Radiator headers on an oil-filled transformer each need a threaded port, at the top of the upper pipe to let air out and at the bottom of the lower one to drain it. The port sits for good in the wall of a steel pipe 88.9 by 3.2 mm, square to the pipe's axis, and takes an M12 screw plug with 20 mm of thread, an 18 mm hexagon and a captive seal that needs a flat face. Along the pipe, a lifting lug ends 105 mm to one side of the port's centre and a tab begins 60 mm to the other; the port sees up to 0.7 bar of hot oil, vacuum during filling and the weather, and yearly demand is 480.

The pipe's 3.2 mm wall holds fewer than two turns of an M12 thread and is curved where the seal needs a flat. A separate boss provides both.

It is a plain round piece, 24 mm across and 20 mm high, tapped M12 right through, so the plug's whole thread engages. The steel round the thread is 6 mm thick. After a 1 mm chamfer the top face is still 22 mm across, and the plug's hexagon, 20.8 mm over its corners, lies within it.

The foot is let into a hole in the pipe until it roughly meets the inner surface. Little air or oil is then held back behind it, and about 16 mm stands outside for the weld and the spanner.

S235 welds to the pipe without trouble. At 480 a year the bosses are turned, tapped and parted off from bar in one setting, and painted once welded.

CAD program (CadQuery, mm):

```python
"""Plug boss."""

import cadquery as cq

LEAD_IN = 1
PLUG_BOSS = (24, 12, 20)


def weld_boss(diameter, thread, height):
    return (
        cq.Workplane("XY")
        .circle(diameter / 2)
        .extrude(height)
        .faces(">Z")
        .chamfer(LEAD_IN)
        .faces(">Z")
        .workplane()
        .hole(thread)
    )


result = weld_boss(*PLUG_BOSS)
```
